When a motor's rear cover closes, its earth pin must connect to the metal bracket before the three power pins connect. This part makes that connection; 60,000 are needed a year.

Positions are from the motor's axis, heights above the bracket's flat, bare deck:

- Pin: 1 mm in diameter, parallel to y at x = -13.65 mm, ending at y = 18.1 mm. It descends to a height of 6.7 mm.
- The power pins' contacts, centred at y = 19.3 mm, have their tips at 8.7 mm. They stand in a plastic carrier, whose near side is at x = -12.2 mm and which rises to 10.7 mm.
- Fixings in the deck: an M3 thread at (-18.7, 12.1) mm and a 2.5 mm dowel at (-20.95, 7.6) mm.
- A wall in the cover crosses at y = 15.5 to 16.9 mm and comes down to 1 mm above the deck.
- An encoder fills the middle out to a radius of 19.2 mm.
- The cover is removed only for repair. The joint must stay sound on a warm, vibrating machine.

The part has to be a spring and a good conductor at once, so it is stamped from phosphor bronze 0.61 mm thick and tinned. That thickness also passes under the cover's wall with 0.39 mm to spare.

A flat foot curves round the encoder. It has a 3.2 mm hole for the screw and a 2.55 mm hole for the dowel, which stops it turning as the screw is tightened. At y = 19.3 mm the fork bends upright, with a 1.9 mm inside radius. Its tips reach 9.4 mm, 0.7 mm above the power contacts, so earth mates first.

The slot runs on through the bend into the foot. This makes the tines long and soft, so the slot is narrow: 0.65 mm for a 1 mm pin, which opens each tine by 0.175 mm. I estimate 1.5 N a side, to be tested. The tips spread further, by about 0.26 mm, and one of them towards the power contacts' carrier, so the test must include the carrier. A 1.4 mm mouth guides the pin in.

The foot's inner edge follows an arc of 19.6 mm radius about the motor's axis, which leaves at least 0.4 mm to the encoder. Straight edges between corners at that radius would be simpler, but beside the dowel they would pass the encoder by only 0.07 mm, which moulding and stamping tolerances can use up, and between the screw and the fork by 0.28 mm.

The tines' outer sides run straight up. Beside the carrier that leaves 0.35 mm, and about 0.1 mm with the pin in; a tip that flared outward by 0.1 mm would have no room left. Even 0.1 mm is little, so the carrier in the test must stand as near as its tolerances allow.

The model, in CadQuery:

```python
"""Earth contact. Its foot lies on the deck, and its fork stands up beside the phases' forks."""

import math
import cadquery as cq

NECK = 10.5
FRAME_L = 51
HOUSING_L = 8.5
BRACKET_L = 5.5
DOWEL_D = 2.5
GASKET_GAP = 0.8
AT_FRAME = NECK
AT_HOUSING = AT_FRAME + FRAME_L
AT_BRACKET = AT_HOUSING + HOUSING_L
AT_GASKET = AT_BRACKET + BRACKET_L
AT_COVER = AT_GASKET + GASKET_GAP
DECK_H = 2
EARTH_R, EARTH_ANGLE, EARTH_D = 22.3, 147, 3
EARTH_DOWEL_ANGLE = 160
AT_DECK = AT_GASKET + DECK_H
PEDESTAL_X = -8.1
PEDESTAL_Z = 7.6
WAYS = 4
WAY_PITCH = 3.7
WAY_Y = 0.3
FORK_Y = 19.3
FORK_T = 0.61
FORK_SLOT = 0.8
TINE_W = 0.7
FORK_NOSE = 2
FORK_MOUTH = 1.4
EARTH_LEAD, EARTH_BEND_R, EARTH_ROOT = 0.7, 1.9, 16.4  # the earth's fork is longer: it mates first and parts last
EARTH_SLOT = 0.65  # narrower than the phases' slots, since the earth's tines are softer
AT_PINS = AT_COVER + PEDESTAL_Z + WAY_Y


def polar(radius, angle):
    return radius * math.cos(math.radians(angle)), radius * math.sin(math.radians(angle))


CONTACTS = [((k - (WAYS - 1) / 2) * WAY_PITCH, WAY_Y) for k in range(WAYS)]
EARTH_FORK = (PEDESTAL_X - CONTACTS[-1][0], FORK_Y)
EARTH_AT, EARTH_DOWEL_AT = polar(EARTH_R, EARTH_ANGLE), polar(EARTH_R, EARTH_DOWEL_ANGLE)


def rounded_outline(corners):
    """Sketch through (x, y, corner radius) points."""
    points = [c[:2] for c in corners]
    sketch = cq.Sketch().polygon(points + points[:1])
    for u, v, radius in corners:
        if radius:
            sketch = sketch.reset().vertices(cq.selectors.NearestToPointSelector((u, v, 0))).fillet(radius)
    return sketch.reset()


FORK_HALF = FORK_SLOT / 2 + TINE_W


def tine(tip, slot=FORK_SLOT):
    """The end of a fork's right tine, from outside to inside: (across, along, corner radius)."""
    return [(FORK_HALF, tip, 0.2), (FORK_MOUTH / 2, tip, 0.2), (slot / 2, tip - 1.3, 0.5)]  # straight outside, since the carrier is near


EARTH_BEND_Y, EARTH_BEND_Z = FORK_Y - FORK_T / 2 - EARTH_BEND_R, FORK_T + EARTH_BEND_R
EARTH_TIP = AT_PINS - AT_DECK + FORK_NOSE + EARTH_LEAD
EARTH_HOLES = [(EARTH_AT, EARTH_D + 0.2), (EARTH_DOWEL_AT, DOWEL_D + 0.05)]
EARTH_INNER = EARTH_R - 2.7  # the foot's inner edge is an arc about the axis, 0.4 clear of the encoder


def earth_foot_corners():
    """The foot, from the left tine's bend round to the right one's; the slot runs on into it, so that the tines are long."""
    x, inner, outer = EARTH_FORK[0], EARTH_INNER, EARTH_R + 2.6
    return [(x - FORK_HALF, EARTH_BEND_Y, 0), (x - FORK_HALF, EARTH_ROOT, 0.5), (*polar(outer, EARTH_ANGLE - 6), 2), (*polar(outer, EARTH_ANGLE + 5), 4),
            (*polar(outer, EARTH_DOWEL_ANGLE + 7), 1), (*polar(inner, EARTH_DOWEL_ANGLE + 8), 1), (*polar(inner, EARTH_ANGLE), 4),
            (x + FORK_HALF, EARTH_ROOT - 1, 1), (x + FORK_HALF, EARTH_BEND_Y, 0)]


x = EARTH_FORK[0]
slot = [(x + EARTH_SLOT / 2, EARTH_BEND_Y, 0), (x + EARTH_SLOT / 2, EARTH_ROOT, 0.3), (x - EARTH_SLOT / 2, EARTH_ROOT, 0.3), (x - EARTH_SLOT / 2, EARTH_BEND_Y, 0)]
contact = cq.Workplane("XY").placeSketch(rounded_outline(earth_foot_corners() + slot)).extrude(FORK_T)
contact = contact.cut(cq.Workplane("XY").circle(EARTH_INNER).extrude(FORK_T))  # room for the encoder
for place, diameter in EARTH_HOLES:
    contact = contact.cut(cq.Workplane("XY").center(*place).circle(diameter / 2).extrude(FORK_T))

for side in (-1, 1):
    bend = (
        cq.Workplane("XZ", origin=(x, EARTH_BEND_Y, 0))
        .center(side * (FORK_HALF + EARTH_SLOT / 2) / 2, FORK_T / 2)
        .rect(FORK_HALF - EARTH_SLOT / 2, FORK_T)
        .revolve(90, (0, EARTH_BEND_Z - FORK_T / 2, 0), (1, EARTH_BEND_Z - FORK_T / 2, 0))
    )
    corners = [(FORK_HALF, EARTH_BEND_Z, 0), *tine(EARTH_TIP, EARTH_SLOT), (EARTH_SLOT / 2, EARTH_BEND_Z, 0)]
    upright = (
        cq.Workplane("XZ", origin=(0, FORK_Y + FORK_T / 2, 0))
        .placeSketch(rounded_outline([(x + side * u, v, r) for u, v, r in corners]))
        .extrude(FORK_T)
    )
    contact = contact.union(bend).union(upright)

result = contact
```
